A knitted glove on the healthy hand reports when each finger bends, through a small pull switch lying along the back of the finger. This part holds the switch's body: a cylinder 6 mm across and 13 mm long, its axis 5 mm above the knit, with a plunger leaving at one end and two thin wires at the other. The plunger's far end is tied down separately, by a piece whose base starts 10.5 mm from the middle of the switch. The knitted finger is 20 mm wide and soft, and bending it tugs the holder forward again and again. Five go on each glove, which comes to 100,000 a year.

Knit gives no firm ground, so the holder spreads the plunger's tug over a sole 16 mm wide and 13 mm long. Stitches through four 1.2 mm holes near its corners keep it from twisting on the 20 mm finger. The sole is 1.2 mm thick and ends 4 mm short of the next piece's base.

Above it stands an arch, 10 x 10 mm with its top corners cut off by 2.4 mm so that it catches less on sleeves. The switch is bonded in a through bore of 6.2 mm, which leaves 1.9 mm of wall at the sides, above and below. Both ends are open for plunger and wires.

The bore widens slightly from its middle to both mouths. That lets two mould halves draw along it, and a slide adds the needle holes. ABS bonds readily to the switch's body.

The model, in FreeCAD:

```python
"""Sensor block."""

import math
import FreeCAD as App
import Part
from FreeCAD import Vector

POST_DRAFT = 0.6
BLOCK = (13, 10, 10)
SWITCH_D = 6
SWITCH_Z = 5
SOLE_W = 16
SOLE_T = 1.2
SOLE_EYE = 1.2


def tan(degrees):
    return math.tan(math.radians(degrees))


def both_sides(side):
    return [*side, *[(-y, z) for y, z in side[::-1]]]


def sole_eyes(sole):
    return [(x * (sole / 2 - 1.6), y * (SOLE_W / 2 - 1.7)) for x in (-1, 1) for y in (-1, 1)]


def section(x):
    """The outline of block and sole at x, drawn in by the draft."""
    inset = abs(x) * tan(POST_DRAFT)
    corner = inset * tan(22.5)  # shift along the flats at the 45 degree corners
    side = [
        (SOLE_W / 2 - inset, inset),
        (SOLE_W / 2 - inset, SOLE_T - inset),
        (wide / 2 - inset, SOLE_T - inset),
        (wide / 2 - inset, high - 2.4 - corner),
        (wide / 2 - 2.4 - corner, high - inset),
    ]
    points = [Vector(x, y, z) for y, z in both_sides(side)]
    return Part.makePolygon(points + points[:1])


length = BLOCK[0]
bore = SWITCH_D + 0.2
sole = BLOCK[0]

(_, wide, high), mouth = BLOCK, bore / 2 + length / 2 * tan(POST_DRAFT)
part = Part.makeLoft([section(-length / 2), section(0), section(length / 2)], True, True)

for way in (-1, 1):
    part = part.cut(Part.makeCone(bore / 2, mouth, length / 2, Vector(0, 0, SWITCH_Z), Vector(way, 0, 0)))
for x, y in sole_eyes(sole):
    part = part.cut(Part.makeCylinder(SOLE_EYE / 2, SOLE_T, Vector(x, y, 0)))

result = part
Part.show(result)
```
